The spindle of a small vacuum pump is pushed upward by a spring, and this piece is what it pushes against. It lies on top of an aluminium bearing housing, 65 mm across, and closes it. The bearing is a 608, 22 mm outside, with its top level with the housing. Only its outer ring may be touched, with about 50 N in normal running, while the spindle vibrates at 1,000 Hz for years. A shaft collar of 17.4 mm turns in the middle. The rotor turns 5.05 mm above the housing's top. Three M4 screws come up through the housing at radius 28.5 (60°, 180°, 300°) and reach 4 mm past it; they must find their thread here. Guide rods use the same threads while the spindle is lowered in. It works in vacuum; 3,000 a year.

Years of small movements at 1,000 Hz would wear a soft face, and wear here lowers the spindle's accuracy in height. The cap is therefore stainless 420, turned, drilled and tapped while soft, then hardened to 48 HRC and ground.

It is a plain ring 4 mm thick. That uses the full reach of the screws, one diameter of thread, and leaves 1.05 mm under the rotor. The 19 mm bore clears the collar by 0.8 mm and still covers a band 1.5 mm wide on the bearing's outer ring. Over that band 50 N makes only 0.5 MPa, so hardness matters here more than strength. The outside matches the housing at 65 mm.

With the threads in the cap, no screw head stands up towards the rotor.

The model, in OpenSCAD:

```openscad
// Bearing cap. The preload holds the upper bearing against its hardened face.

$fn = 192;

M4_HOLE = [3.3, 9.5, 4, 8.2];
ROOF_R = 28.5;
HOUSING_ANGLES = [60:120:300];
LIP_R = 9.5;
HOUSING_R = 32.5;
BEARING_CAP_T = 4;

eps = 0.01;

module ring(inner, outer, height) {
    difference() {
        cylinder(r = outer, h = height);
        translate([0, 0, -eps])
            cylinder(r = inner, h = height + 2 * eps);
    }
}

d = M4_HOLE[2];

difference() {
    ring(LIP_R, HOUSING_R, BEARING_CAP_T);
    for (a = HOUSING_ANGLES)
        rotate([0, 0, a])
            translate([ROOF_R, 0, -eps])
                cylinder(d = d, h = BEARING_CAP_T + 2 * eps);
}
```
